- Visible post at the rear edge of a kiosk's left side window. It hides a structural tube and closes the joint between window and appliance bay.
- Stands on the counter at 1,120 mm and ends under the canopy at 2,025 mm.
- Seen from above, from the kiosk's centreline and front: the window frame's inner line is at 893 mm and the outer side sheet's face at 993 mm. The post is flush with both.
- A header along the window's top butts against its front face, at 1,440 mm. The outer side sheet begins at 1,500 mm.
- The hidden tube, 30 wide and 40 deep, is centred at 915 and 1,476.5 mm.
- The hidden tube carries the canopy. The post takes about 10 kg of ceiling through the header, and knocks from people and trolleys.
- 100 a year, indoors.

The tube inside carries the canopy, and 10 kg of ceiling is under 1 MPa even in thin sheet, so the post can be a cover: a channel 100 wide, 60 deep and 905 high, open to the rear. The open side lets it pass round the tube, and it faces the appliance bay, where customers don't see it.

It is 1.5 mm DC01 sheet, cut by laser and bent twice with a 2 mm inside radius, then welded in and powder coated. The two flanges stiffen the front face against knocks. The inner flange lies between 893 and 894.5 mm and clears the tube, whose near side is at 900 mm.

The front face has no holes: nothing in the kiosk is screwed to it or passes through it, and they would show.

The model, in build123d:

```python
"""Left mid post. Its origin lies on the counter, at the middle of the post's front face; x points to the kiosk's centreline and y to the rear."""

from functools import cache
from build123d import *

SHEET = 1.5  # thickness
BEND = 2  # inside radius on the brake
COUNTER_Z = 1120
WINDOW_Z = 2025
POST_W = 100
POST_H = WINDOW_Z - COUNTER_Z
MID_POST_D = 60


def strip(points, t, radius, plane=Plane.XY):
    """The section of a bent sheet: its middle line through the points, and the inside radius of its bends."""
    points = [Vector(p) for p in points]
    ways = [(b - a).normalized() for a, b in zip(points, points[1:])]
    with BuildSketch(plane) as section:
        with BuildLine():
            starts, ends = ([p + Vector(-u.Y, u.X) * side for side in (-t / 2, t / 2)] for p, u in ((points[0], ways[0]), (points[-1], ways[-1])))
            for here, end, side in zip(starts, ends, (-t / 2, t / 2)):
                for corner, u, v in zip(points[1:], ways, ways[1:]):
                    axis = u.cross(v).normalized()
                    before, after = u.cross(axis), v.cross(axis)
                    centre, r = corner - (before + after) * (radius + t / 2) / (1 + u.dot(v)), radius + t / 2 - side * axis.Z
                    Line(here, centre + before * r)
                    ThreePointArc(centre + before * r, centre + (u - v).normalized() * r, here := centre + after * r)
                Line(here, end)
            Line(*starts)
            Line(*ends)
        make_face()
    return section.sketch


@cache
def make_left_mid_post():
    x = (POST_W - SHEET) / 2
    with BuildPart() as post:
        extrude(strip([(-x, MID_POST_D), (-x, SHEET / 2), (x, SHEET / 2), (x, MID_POST_D)], SHEET, BEND), POST_H, dir=(0, 0, 1))
    return post.part


result = make_left_mid_post()
```
